This block joins the shank of a walking exoskeleton to its ankle pivot. Heights are from the ankle axis; it may reach 100 mm up.

Above: two 12 mm rods, 35 mm apart, entering from the top. A bar 44 x 10 x 6 mm with one M4 screw stops them in three positions 10 mm apart; without it they go at least 15 mm deeper. A clamp 44 x 20 x 9.5 mm is drawn onto them by two M5 screws 15 mm apart.

Below: a 3 mm steel plate with a head of R25 swings on a bronze bush, bore 14, outside 18. Its middle lies 1.5 mm nearer the leg than the rod axes. On the pivot sit a 1 mm spacer, the plate, another 1 mm spacer and a 3 mm rubber washer, which a 38 mm cap with an M5 screw must squeeze by 0.6 mm. A 6 mm pin, 22 mm above the axis, limits the swing.

Loads: 200 N down and 14 N·m sideways. 40 a year.

Rods, pivot and stop pin must stay in line, so I make them all features of one block, milled from 7075-T6. It is 55 mm wide and 20.5 mm thick, which leaves 4 mm or more between the rod bores and its outer faces from 60 mm above the axis upwards, and ends 90 mm above the axis. Below 60 mm its sides taper, and only 1.3 mm is left beside the floors of the bores; the sideways load bends the rods across the block's thickness, not against these thin walls.

The rod bores are 66 mm deep. Pockets from the leg side open them for the clamp and the stop bar, and three M4 threads give the 10 mm steps. With the bar out, the rods stand on the floors of the bores.

Round the pivot the block is cut back to 9 mm thick, with 0.8 mm of air round the plate's head. The trunnion is left standing there, 14.04 mm across for a press fit in the bush. It is 7.4 mm long where the stack is 8 mm, so tightening the cap always squeezes the rubber by 0.6 mm.

The sideways 14 N·m gives 14,000 / 265 = 53 MPa in the trunnion, counting its M5 thread.

The part in CadQuery (millimetres):

```python
"""Ankle block. The ankle's trunnion is in one with it; its length sets how far the cap squeezes the elastic washer.
Heights run along Y from the ankle axis. Z, and with it UP, points away from the leg; Z = 0 lies 10.5 mm outside the block."""

import math

import cadquery as cq

PITCH = 10  # of all adjusting holes
CLEARANCE = {2: 2.4, 3: 3.4, 4: 4.5, 5: 5.5, 6: 6.6}  # ISO 273 medium
COUNTERBORE = {3: 6, 4: 7.5, 5: 9, 6: 10.5}
PRESS = 0.04
PIN_PRESS = 0.02
LEAD_IN = 0.5
ROD_D, ROD_X, ROD_Z, BLOCK_Z, BLOCK_WIDTH = 12, 17.5, -20.5, (-31, -10.5), 55
ANKLE_TOP = 90
CLAMP_AT, CLAMP_X, CLAMP_SIZE, CLAMP_SEAT = 15, 7.5, (44, 20), -15
STOP_HOLES, STOP_SIZE = (35, 45, 55), (44, 10, 6)
ANKLE_ROD_BORE = 66
ANKLE_R = 23
ANKLE_FACE = -19.5
SPACER_THICK = 1
ELASTIC = 3
SQUEEZE = 0.6
TRUNNION_D = 14
ANKLE_PIN, ANKLE_PIN_R, ANKLE_PIN_IN = (6, 10), 22, 6.5
FLEX_WIDTH = 50
FLEX_THICK = 3
FLEX_Z, FLEX_ROOM = ANKLE_FACE - SPACER_THICK - FLEX_THICK, 0.8
ANKLE_CAP_Z = FLEX_Z - SPACER_THICK - ELASTIC + SQUEEZE

CLAMP_SCREWS = [(-CLAMP_X, 0), (CLAMP_X, 0)]


def level(z, y=0):
    return cq.Workplane("XY", origin=(0, y, z))


def rod_seats(part, end, depth):
    """Cuts two rod bores, the clamp's pocket and the length stop's pocket into a block that ends at Y = end."""
    inner, outer = BLOCK_Z
    part = (
        part.faces(">Y").workplane(origin=(0, end, ROD_Z))
        .pushPoints([(ROD_X, 0), (-ROD_X, 0)])
        .hole(ROD_D, depth)
        .faces(">Y").edges("%CIRCLE").chamfer(LEAD_IN)
    )
    for y, height in (
        (end - CLAMP_AT, CLAMP_SIZE[1] + 0.4),
        (end - STOP_HOLES[1], 2 * PITCH + STOP_SIZE[1] + 0.4),
    ):
        pocket = level(inner, y).rect(CLAMP_SIZE[0] + 0.4, height).extrude(ROD_Z - inner).edges("|Z").fillet(3.2)
        part = part.cut(pocket)
    return (
        part.faces(">Z").workplane(origin=(0, end - CLAMP_AT, outer))
        .pushPoints(CLAMP_SCREWS)
        .cboreHole(CLEARANCE[5], COUNTERBORE[5], outer - CLAMP_SEAT, outer - ROD_Z)
        .faces(">Z").workplane(origin=(0, 0, outer))
        .pushPoints([(0, end - y) for y in STOP_HOLES])
        .hole(4, outer - ROD_Z)
    )


half, (inner, outer) = BLOCK_WIDTH / 2, BLOCK_Z
arc_x, arc_y = ANKLE_R * math.cos(math.radians(4)), -ANKLE_R * math.sin(math.radians(4))

part = (
    level(inner)
    .moveTo(arc_x, arc_y)
    .lineTo(half, 60)
    .lineTo(half, ANKLE_TOP)
    .lineTo(-half, ANKLE_TOP)
    .lineTo(-half, 60)
    .lineTo(-arc_x, arc_y)
    .threePointArc((0, -ANKLE_R), (arc_x, arc_y))
    .close()
    .extrude(outer - inner)
    .faces(">Z").edges().chamfer(2)
)

flex_room = (
    level(inner)
    .circle(FLEX_WIDTH / 2 + FLEX_ROOM)
    .extrude(ANKLE_FACE - inner)
    .union(
        level(inner, (18 - BLOCK_WIDTH) / 2)
        .rect(2 * BLOCK_WIDTH, 18 + BLOCK_WIDTH)
        .extrude(ANKLE_FACE - inner)
    )
)
part = rod_seats(part.cut(flex_room), ANKLE_TOP, ANKLE_ROD_BORE)

trunnion = (
    level(ANKLE_CAP_Z)
    .circle((TRUNNION_D + PRESS) / 2)
    .extrude(ANKLE_FACE - ANKLE_CAP_Z)
    .faces("<Z").edges().chamfer(LEAD_IN)
)
part = part.union(trunnion).faces(">Z").workplane(origin=(0, 0, outer)).hole(5, outer - ANKLE_CAP_Z)

pin_hole = level(ANKLE_FACE, ANKLE_PIN_R).circle((ANKLE_PIN[0] - PIN_PRESS) / 2).extrude(ANKLE_PIN_IN)
result = part.cut(pin_hole)
```
